Over a finger joint of an exoskeleton glove, a crank on one saddle and this link to the next saddle follow the wearer's bend, so that a sensor can read it. The link carries only its own motion, no tendon force, but it must swing without play that spoils the reading.

Its two pivots are 24 mm apart, on 2 mm pins 8 mm long. At the first, the crank's fork holds the pin: 4.4 mm inside, 8.4 outside, with rounded cheeks 6.2 wide. At the second, a lug 4 mm thick and 5.6 across on the next saddle turns on the pin, which this link holds.

When the finger is straight, crank and link may fold to 24° between them. When it is shut, the rear end of the next saddle, 4 mm thick, comes up under the link. Neighbouring fingers leave no room beyond the crank's width. Nine go on each glove, so 180 a year.

With hardly any load, clearance shapes this piece. I bow it on a 31 mm radius, which lifts its middle 2.4 mm over the line between the pivots. It is 5.6 deep and 8.4 wide, as wide as the crank.

The crank's end gets a 4 mm tongue, reamed to 2.1 so that it runs on the pin. The other end is a fork, 4.4 inside with 2 mm cheeks, reamed to 1.98 so that it grips the pin. Beside the tongue the flanks are cut away 6.8 wide along the crank's line at 24°, so the crank's cheeks fold in.

The belly is hollowed to the fork's width and leaves a roof of 1.4 mm; the next saddle's rear end swings up into it.

It is PETG, printed bow up. The faces of fork and tongue then stand upright and need no support, and both bores are reamed in a jig. The underside of the bow and the flanks over the crank's cut hang clear of the bed at a shallow slope, so they do need support.

CAD program (FreeCAD, mm):

```python
"""Finger arch."""

import math
import FreeCAD as App
import Part
from FreeCAD import Vector

PRESS_D = 1.98
RUN_D = 2.1
LEAD_IN = 0.3
TONGUE, FORK, LINK_W = 4, 4.4, 8.4
EYE_R = 2.8
CRANK_W = 6.2
FINGER_ARCH = 24
ARCH_R = 31
ARCH_THROAT = 4
FOLD = 24  # the least angle between a crank and its arch
BELLY_WALL, BELLY_RAMP = 1.4, (8, 16)  # the arch is hollow where the next saddle's rear end swings in

ORIGIN = Vector(0, 0, 0)
Y_AXIS = Vector(0, 1, 0)


def block(x, y, z):
    """A box between two values on each axis."""
    return Part.makeBox(x[1] - x[0], y[1] - y[0], z[1] - z[0], Vector(x[0], y[0], z[0]))


def polygon(points, y=0):
    """A face from (x, z) points, square to the Y axis."""
    corners = [Vector(px, y, pz) for px, pz in points]
    return Part.Face(Part.makePolygon(corners + corners[:1]))


def led_hole(shape, start, end, d):
    """A bore with a lead-in chamfer at both mouths."""
    way = end - start
    shape = shape.cut(Part.makeCylinder(d / 2, way.Length, start, way))
    for a, b in [(start, end), (end, start)]:
        shape = shape.cut(Part.makeCone(d / 2 + LEAD_IN, d / 2, LEAD_IN, a, b - a))
    return shape


def pivot(shape, x, z, d, width):
    return led_hole(shape, Vector(x, width / 2, z), Vector(x, -width / 2, z), d)


def about(width):
    return -width / 2, width / 2


chord = FINGER_ARCH
radius = ARCH_R

rise = math.sqrt(radius ** 2 - chord ** 2 / 4)
half = math.degrees(math.asin(chord / 2 / radius))

# The arch is an arc-shaped slot with an eye at each end
s = EYE_R * math.sin(math.radians(half))
c = EYE_R * math.cos(math.radians(half))
crown = radius - rise
end = Vector(chord, 0, 0)
outer_a, outer_b = Vector(-s, 0, c), end + Vector(s, 0, c)
inner_a, inner_b = Vector(s, 0, -c), end + Vector(-s, 0, -c)
profile = Part.Wire([
    Part.Arc(outer_a, Vector(chord / 2, 0, crown + EYE_R), outer_b).toShape(),
    Part.Arc(outer_b, end + Vector(c, 0, -s), inner_b).toShape(),
    Part.Arc(inner_b, Vector(chord / 2, 0, crown - EYE_R), inner_a).toShape(),
    Part.Arc(inner_a, Vector(-c, 0, -s), outer_a).toShape(),
])
arch = Part.Face(profile).translated(Vector(0, -LINK_W / 2, 0)).extrude(Vector(0, LINK_W, 0))

belly = polygon([(BELLY_RAMP[0], -1), (chord, -6), (chord, 4), (BELLY_RAMP[1], 4)], -FORK / 2)
belly = belly.extrude(Vector(0, FORK, 0))
belly = belly.common(Part.makeCylinder(radius + EYE_R - BELLY_WALL, LINK_W, Vector(chord / 2, -LINK_W / 2, -rise), Y_AXIS))
arch = arch.cut(belly)

# Room for the crank's cheeks, down to the least angle
r = (CRANK_W + 0.6) / 2
slot = Part.Face(Part.Wire([
    Part.LineSegment(Vector(0, 0, r), Vector(chord, 0, r)).toShape(),
    Part.Arc(Vector(chord, 0, r), Vector(chord + r, 0, 0), Vector(chord, 0, -r)).toShape(),
    Part.LineSegment(Vector(chord, 0, -r), Vector(0, 0, -r)).toShape(),
    Part.Arc(Vector(0, 0, -r), Vector(-r, 0, 0), Vector(0, 0, r)).toShape(),
]))
low, high = about(CRANK_W + 0.4)
rectangle = polygon([(-5, low), (3, low), (3, high), (-5, high)])
cheeks = [slot.rotated(ORIGIN, Y_AXIS, FOLD), rectangle.rotated(ORIGIN, Y_AXIS, -half)]
for side in (1, -1):
    for cheek in cheeks:
        arch = arch.cut(cheek.translated(Vector(0, side * TONGUE / 2, 0)).extrude(Vector(0, side * LINK_W, 0)))

throat = block((-ARCH_THROAT, 6), about(FORK), (-6, EYE_R + 0.4))
arch = arch.cut(throat.rotated(ORIGIN, Y_AXIS, half).translated(end))

arch = pivot(arch, 0, 0, RUN_D, TONGUE)
arch = pivot(arch, chord, 0, PRESS_D, LINK_W)

result = arch.removeSplitter()
Part.show(result)
```
